- Purpose: centres a drone motor's rotor in its bearings and holds the propeller down.
- Datum: the motor's mounting face, z up the axis, in mm.
- Bearings, bore 6: z = 3 to 8 and z = 22 to 27. The rotor must slide out of them by hand for repair.
- O-ring, 6 x 1.5, on top of the upper bearing, to be squeezed to 1.15.
- Rotor bell: bore 6.0 from z = 31.5 to 38, fixed to the shaft for good.
- Propeller hub: bore 6.1, from z = 38 to 52. Above it, an M6 flanged lock nut, 9.1 high.
- Below: an M3 screw with a 9 mm washer bears on the lower inner ring. Tightening it must not load the balls.
- Load: 54 N of upward pull at up to 9,000 rpm. Torque passes from bell to propeller directly.
- Outdoors. 6,000 a year.

Three fits on a nominal 6 mm shaft decide this piece. The journal is 5.985 mm, so it slides through the bearings by hand. The seat for the bell is 6.03 mm, a press fit in the 6.0 mm bore. Above it, 5.99 mm passes the propeller's bore and carries the M6 thread from z = 49 to 62.5, which starts inside the hub and runs past the nut.

A 9 mm collar from z = 28.15 to 31.5 supports the bell against the nut's clamp force. Its underside leaves the 1.15 mm that the O-ring needs.

The lower end lies at z = 3, level with the bearing's face. The washer tightens against the shaft itself, not through the bearing. An M3 thread, 7 mm deep, takes the screw; 54 N puts only about 11 MPa on it.

Stainless steel 420 resists weather and can be hardened. The shaft is turned from both ends, hardened, and ground on its journals in one holding.

The part in CadQuery (millimetres):

```python
"""Motor shaft."""

import cadquery as cq

TAP_ROOM = 2
STATOR_H = 14
STATOR_Z = 13
STATOR_TOP = STATOR_Z + STATOR_H
BELL_CEILING = 31.5
SEAT_Z = 38
BEARING_ID = 6
JOURNAL_D = BEARING_ID - 0.015
O_RING_GAP = 1.15
COLLAR_Z = STATOR_TOP + O_RING_GAP
LOW_BEARING_Z = 3
SHAFT_D = 5.99
SHAFT_PRESS = 6.03
COLLAR_D = 9
SHAFT_TOP = 62.5
SHAFT_TAP = 7
SHAFT_Z = LOW_BEARING_Z                     # the retaining screw seats on the shaft and cannot nip the bearings
TIP_HOLE_D, TIP_HOLE_DEPTH = 2.5, 2
LEAD_IN, SHAFT_TIP, SHAFT_PRESS_TOP = 0.4, 0.8, SEAT_Z - 0.5


def turned(points):
    """The half section (radius, height) of a round piece."""
    return cq.Workplane("XZ").polyline(points).close()


r, journal, press, c = SHAFT_D / 2, JOURNAL_D / 2, SHAFT_PRESS / 2, LEAD_IN
shaft = turned([
    (0, SHAFT_Z), (journal - c, SHAFT_Z), (journal, SHAFT_Z + c), (journal, COLLAR_Z),
    (COLLAR_D / 2, COLLAR_Z), (COLLAR_D / 2, BELL_CEILING),
    (press, BELL_CEILING), (press, SHAFT_PRESS_TOP),
    (r, SHAFT_PRESS_TOP), (r, SHAFT_TOP - SHAFT_TIP), (r - SHAFT_TIP, SHAFT_TOP), (0, SHAFT_TOP),
]).revolve(360, (0, 0, 0), (0, 1, 0))      # M6 from z = 49 up

bottom = cq.Workplane("XY", origin=(0, 0, SHAFT_Z))
top = cq.Workplane("XY", origin=(0, 0, SHAFT_TOP))
shaft = (
    shaft
    .cut(bottom.circle(1.5).extrude(SHAFT_TAP))      # M3
    .cut(bottom.circle(1.25).extrude(SHAFT_TAP + TAP_ROOM))
    .cut(top.circle(TIP_HOLE_D / 2).extrude(-TIP_HOLE_DEPTH))
)

result = shaft
```
